A hip exoskeleton's waist belt has to hang on the right frame arm, close to the drive. Take the hip axis as datum, x rearward along the arm, y up across it, depth measured toward the wearer from the arm's flat inner face. The drive's inner half, 85 mm across, turns about that axis beside the part. Four M4 cap screws with 7 mm heads, which also hold the drive, pass through the part at x 50 and 69, y -1.5 and 16.5. The belt's outer face lies at depth 14.2. Two threaded steel barrels, 6.2 mm across, stand 2.8 mm out of it at x 46 and 61, y 35, and take M4 button-head screws, 7.6 mm across the head, from outside. A soft trim clips on over those screws by two 3 mm barbed studs at x 53.5, y 35 and x 71, y 34; it needs 1.5 mm to grip. Peak pull in the belt's plane is 390 N. Sweat and rain; 30,000 a year.

The belt's face lies 14.2 mm deeper than the arm's, so the part is a plate with a step: flat under the arm, then cranked inward by 11.2 mm to a flange. With a 3 mm plate that adds up to the depth asked. The front edge is hollowed round the drive: it stays at least 43.8 mm from the hip axis, and so clears the turning half's 42.5 mm radius by 1.3 mm. I die-cast it in A380, since the outline, step and holes come in one shot at this number. It is painted, because bare A380 pits in sweat, above all beside the steel barrels and screws.

The belt's barrels stand in 6.5 mm holes in the flange and carry the pull in shear, so the screws only clamp. At 390 N each barrel bears on 6.2 x 2.8 mm with about 11 MPa on average. In a hole with draft it touches first at the narrow outer end, but even on a tenth of that length about 110 MPa stays below A380's yield strength of some 160 MPa. They end 0.2 mm below the flange's outer face, so the screw heads clamp the flange and not the barrels.

The arm's screws pass 4.4 mm holes. The trim's studs pass 3 mm holes that are counterbored from the wearer's side, which leaves 1.5 mm to grip and room for the barbs.

The die forms all the holes, and straight cores would stick in the casting. So each hole has 1 degree of draft and opens toward the wearer, which widens it there by up to 0.1 mm; the sizes above are those at its outer end.

The part in FreeCAD (millimetres):

```python
"""Right belt bracket. The origin is on the hip axis and x runs rearward along the arm. In the finished part y points down, so that the brief's y 35 is -35 here;
z points outward, and the arm's flat inner face is at z -2.5."""

import FreeCAD as App
import Part
from FreeCAD import Vector
from math import cos, radians, sin, tan

HIP_Z, HIP_Y = 386, 191.5  # the hip axis, at the seam of each drive
FRAME_TILT = 42
FRAME_OFFSET = 7.5
SPLAY = 3  # the arms open toward the front
OVAL_T = 14
ARM_Z = 4.5
ARM_SCREWS = [(x, y) for x in (50, 69) for y in (-9, 9)]
BELT_Z, BELT_LEAN, BELT_BACK = 487, 8, 101
BELT_BACK_R, BELT_BACK_ANGLE, BELT_CORNER_R, BELT_SIDE = 285, 25, 70, 26
BELT_T = 4
HANGER_T = 2
BRACKET_T, BRACKET_CRANK = 3, 11.2
BELT_SCREWS = [(46, 35), (61, 35)]
NUT_BARREL = 6.2
COVER_STUDS = [(53.5, 35), (71, 34)]
STUD_D = 3
STUD_GRIP = 1.5
HOLE_DRAFT = 1  # degrees; the holes' cores are drawn toward the wearer
SLOPE = App.Placement(Vector(0, 0, HIP_Z), App.Rotation(Vector(0, 1, 0), -FRAME_TILT))
FRAME = SLOPE * App.Placement(Vector(0, 0, FRAME_OFFSET), App.Rotation())
HIP_IN_FRAME = App.Placement(Vector(0, -HIP_Y, -FRAME_OFFSET), App.Rotation(Vector(0, 0, 1), SPLAY) * App.Rotation(Vector(1, 0, 0), 90))
HIP = FRAME * HIP_IN_FRAME
BELT = App.Placement(Vector(0, 0, BELT_Z), App.Rotation(Vector(0, 1, 0), -BELT_LEAN))


def corner_arcs(corners):
    """For each corner (x, y, radius) of a polygon: where its arc starts, its middle and where it ends."""
    spots, arcs = [Vector(c[0], c[1], 0) for c in corners], []
    for k, (c, p) in enumerate(zip(corners, spots)):
        if len(c) < 3:
            arcs.append((p, p, p))
            continue
        back, on = (spots[k - 1] - p).normalize(), (spots[(k + 1) % len(spots)] - p).normalize()
        half = back.getAngle(on) / 2
        arcs.append((p + back * (c[2] / tan(half)), p + (back + on).normalize() * (c[2] / sin(half) - c[2]), p + on * (c[2] / tan(half))))
    return arcs


def outline(corners):
    """A polygon with rounded corners."""
    arcs, edges = corner_arcs(corners), []
    for k, (start, middle, end) in enumerate(arcs):
        if (end - start).Length > 1e-6:
            edges.append(Part.Arc(start, middle, end).toShape())
        edges.append(Part.LineSegment(end, arcs[(k + 1) % len(arcs)][0]).toShape())
    return Part.Wire(edges)


def belt_side(depth, height):
    """The belt's straight side and rear corner, filled out to so far outside its course."""
    a = radians(BELT_BACK_ANGLE)
    x = BELT_BACK - BELT_BACK_R + (BELT_BACK_R - BELT_CORNER_R) * cos(a) - 6 * sin(a)
    y = -(BELT_BACK_R - BELT_CORNER_R) * sin(a) - 6 * cos(a)
    r, z = BELT_CORNER_R + depth, -height / 2
    front, start = Vector(x - BELT_SIDE, y - r, z), Vector(x, y - r, z)
    middle, end = Vector(x + r * sin(radians(45)), y - r * cos(radians(45)), z), Vector(x + r, y, z)
    inside = Vector(x - BELT_SIDE, y, z)
    wire = Part.Wire([
        Part.LineSegment(front, start).toShape(),
        Part.Arc(start, middle, end).toShape(),
        Part.LineSegment(end, inside).toShape(),
        Part.LineSegment(inside, front).toShape(),
    ])
    return Part.Face(wire).extrude(Vector(0, 0, height))


BRACKET_Z = ARM_Z - OVAL_T / 2
BRACKET_OUTLINE = [(43.8, -5.5, 4), (78, -5.5, 3), (80, 14, 10), (96, 24, 5), (86, 34.5, 8), (64, 40.8, 30), (39, 41, 5), (38, 23, 2), (43.8, 10, 40)]
FLANGE_FACE = BRACKET_Z - BRACKET_CRANK


def bracket_side(lift):
    """Seen along the arm: flat under the tube, then cranked inward to the belt."""
    z = BRACKET_Z + lift
    return [(-10, z), (24.5 + lift * 0.7, z, 1.5), (30 + lift * 0.7, z - BRACKET_CRANK, 1.5), (45, z - BRACKET_CRANK)]


def make_left_belt_bracket():
    side = outline([*bracket_side(0), *bracket_side(-BRACKET_T)[::-1]])
    side.Placement = App.Placement(Vector(0, 0, 0), App.Rotation(Vector(1, 1, 1), 120))  # x to y, y to z
    bracket = Part.Face(side).extrude(Vector(110, 0, 0))

    top = outline(BRACKET_OUTLINE)
    bottom = top.makeOffset2D(-20 * tan(radians(1)), join=2)
    top.translate(Vector(0, 0, BRACKET_Z + 1))
    bottom.translate(Vector(0, 0, BRACKET_Z + 1 - 20))
    bracket = bracket.common(Part.makeLoft([top, bottom], True, True))

    belt = belt_side(BELT_T + HANGER_T, 160)
    belt.Placement = HIP.inverse() * BELT
    bracket = bracket.cut(belt)  # fits the flange to the belt's curved outer face, which takes up to 0.5 mm off it

    depth = BRACKET_T + 1
    for r, places in ((4.4 / 2, [(x, FRAME_OFFSET + y, BRACKET_Z) for x, y in ARM_SCREWS]),
                      (NUT_BARREL / 2 + 0.15, [(x, y, FLANGE_FACE) for x, y in BELT_SCREWS]),
                      (STUD_D / 2, [(x, y, FLANGE_FACE) for x, y in COVER_STUDS]),
                      (STUD_D / 2 + 0.8, [(x, y, FLANGE_FACE - STUD_GRIP) for x, y in COVER_STUDS])):  # room for the studs' barbs
        for x, y, z in places:  # r is the radius at the outer end
            bracket = bracket.cut(Part.makeCone(r + depth * tan(radians(HOLE_DRAFT)), r, depth, Vector(x, y, z - depth)))
    return bracket


part = make_left_belt_bracket()

result = part.mirror(Vector(0, 0, 0), Vector(0, 1, 0))
Part.show(result)
```
